- Closes the right side of a driverless floor scrubber, over tank and battery. A mechanic takes it off to change the battery.
- Datum: floor under the drive axle, on the machine's centre plane.
- Frame: two steel posts, outer faces 405 mm out, at 150 mm ahead and 267.5 mm behind. M5 threads at heights of 320 and 690 mm.
- Front cover ends 205 mm ahead. The roof's seam runs above, from 981 mm high there to 1,015 mm at 40 mm behind, then level. The rear cover's flank lies 398 mm out and may be lapped.
- A camera housing is bonded on outside; the camera's body comes through at 124 mm ahead, 882 mm high, within 40 × 100 mm.
- A light strip sits on the rear edge; its 3 mm lead enters at 783 mm.
- The camera's and the light's leads join the machine's in one plug, stuck to the panel's inner face at 174 mm ahead, 828 mm high.
- Stay within 425 mm of the centre plane.
- 5 to 40 °C, wet cleaning; 300 a year.

A panel about 620 × 840 mm, at 300 a year, suits thermoforming: 3 mm ABS in one simple tool.

A flat sheet this large would drum, so the panel is a shallow tray, 18 mm deep, with edges sloping at 45°. They stiffen the rim and let it leave the tool. The rear slope also gives the light strip its seat, with an 8 mm hole for the lead.

The outer face lies 419 mm out and the posts at 405 mm. A large recess brings the sheet in to the posts, so the four screws clamp it flat and their heads lie below the outer face.

ABS grows more than steel: over 417 mm and 35 °C, about 1.1 mm. The holes are 8 mm for M5 screws, 1.5 mm free all round, and flanged heads cover them.

A 46 × 104 mm window is routed for the camera's body. Only four screws hold the panel, so it comes off quickly for a battery change. The plug of its camera and light must be parted before the panel is lifted away.

The model, in CadQuery:

```python
"""Right side panel."""

from math import cos, hypot, radians, sin, sqrt, tan
import cadquery as cq

FLOAT = {4: 6.5, 5: 8}  # under flanged screws: a formed cover finds its place on the welded frame, and grows with warmth
WALL = 3
CREASE_R = 5
SILL_Z = 174
CORNER_Y = -324
BROW_R = 150
BROW_Z = (867, 932)
MASK_RIM_Y = -205
SEAM_Z = 1015
SEAM_SLOPE = 7.8
SEAM_RISE = 12.4
TAIL_LIGHT_Z = 658
SIDE_X, SIDE_RIM_X, SIDE_TAIL_Y = 419, 401, 420
SIDE_RECESS_X, SIDE_RECESS_Z = 408, (265, 745)
POD_Y = (-150, 40)
POD_EYE = (16, 72, 874)
REAR_RIM_Y = 292


def tg(angle):
    return tan(radians(angle))


def side(x):
    """The upright plane at x that looks to the right; its sketch has y and z."""
    return cq.Workplane("YZ", origin=(x, 0, 0))


def outline(x, corners, by):
    """A wire at x through rounded corners (y, z, radius), counter-clockwise, with each edge moved inward by a size."""
    sketch = side(x)
    for k, (u, v, radius) in enumerate(corners):
        corner = cq.Vector(u, v)
        a = (corner - cq.Vector(*corners[k - 1][:2])).normalized()
        b = (cq.Vector(*corners[(k + 1) % len(corners)][:2]) - corner).normalized()
        centre = corner + (b - a) * (radius / a.cross(b).z)
        out_a, out_b = cq.Vector(a.y, -a.x), cq.Vector(b.y, -b.x)
        start, middle, end = [centre + way * (radius - by) for way in (out_a, (out_a + out_b).normalized(), out_b)]
        sketch = sketch.lineTo(start.x, start.y) if k else sketch.moveTo(start.x, start.y)
        sketch = sketch.threePointArc((middle.x, middle.y), (end.x, end.y))
    return sketch.close().val()


def tapered(*sections):
    """A solid with straight flanks through wires."""
    return cq.Workplane(obj=cq.Solid.makeLoft(list(sections), True))


SEAM_Y0 = CORNER_Y - BROW_R - SEAM_RISE * sin(radians(SEAM_SLOPE))
SEAM_Z0 = BROW_Z[1] + SEAM_RISE * cos(radians(SEAM_SLOPE))
LEAD_D, LIGHT_LEAD = 8, 125  # the hole for a light's lead, and its place along the strip
SIDE_DEPTH = SIDE_X - SIDE_RIM_X
POST_Y, SIDE_SCREW_Z = (-150, 267.5), (320, 690)


def seam_z(y):
    return SEAM_Z0 + (y - SEAM_Y0) * tg(SEAM_SLOPE)


SIDE_OUTLINE = [
    (MASK_RIM_Y + 1, SILL_Z, 32),
    (SIDE_TAIL_Y, SILL_Z, 40),
    (SIDE_TAIL_Y, 950, 40),
    (REAR_RIM_Y + 20, SEAM_Z - 1, 60),
    (SEAM_Y0 + (SEAM_Z - SEAM_Z0) / tg(SEAM_SLOPE), SEAM_Z - 1, 200),
    (MASK_RIM_Y + 1, seam_z(MASK_RIM_Y) - 1, 32),
]
SIDE_RECESS = [
    (POST_Y[0] - 17, SIDE_RECESS_Z[0], 30),
    (POST_Y[1] + 60, SIDE_RECESS_Z[0], 30),
    (POST_Y[1] + 60, SIDE_RECESS_Z[1], 30),
    (POST_Y[0] - 17, SIDE_RECESS_Z[1], 30),
]


def side_body(t):
    body = tapered(*[outline(SIDE_RIM_X + d, SIDE_OUTLINE, d + t * sqrt(2)) for d in (-10, SIDE_DEPTH - t)])
    recess = tapered(*[outline(SIDE_RECESS_X + d, SIDE_RECESS, -d * 0.8 - t * hypot(1, 0.8)) for d in (-t, 12)])
    floor_centre = (SIDE_RECESS_X - t, (SIDE_RECESS[0][0] + SIDE_RECESS[1][0]) / 2, sum(SIDE_RECESS_Z) / 2)
    return (
        body.cut(recess)
        .faces(cq.selectors.NearestToPointSelector(floor_centre)).edges().fillet(CREASE_R + t)
        .faces(">X").edges().fillet(6 - t)
    )


# everything behind the rim
behind = cq.Workplane("XY").box(50, 2000, 3000, centered=(False, True, True)).translate((SIDE_RIM_X - 50, 0, 0))

window = (
    side(SIDE_X)
    .center(POD_Y[0] + 26, POD_EYE[2] + 8)
    .rect(46, 104)
    .extrude(5, both=True)
    .edges("|X").fillet(6)
)

side_seats = (
    side(SIDE_RECESS_X + 1)
    .pushPoints([(y, z) for y in POST_Y for z in SIDE_SCREW_Z])
    .circle(FLOAT[5] / 2)
    .extrude(-5)
)

tail_light_lead = (
    cq.Workplane(cq.Plane(
        origin=(SIDE_RIM_X + 10, SIDE_TAIL_Y - 10, TAIL_LIGHT_Z + LIGHT_LEAD),
        xDir=(0, 0, 1),
        normal=(1, 1, 0),
    ))
    .workplane(offset=1)
    .circle(LEAD_D / 2)
    .extrude(-5)
)

result = (
    side_body(0)
    .cut(side_body(WALL))
    .cut(behind)
    .cut(window)
    .cut(side_seats)
    .cut(tail_light_lead)
)
```
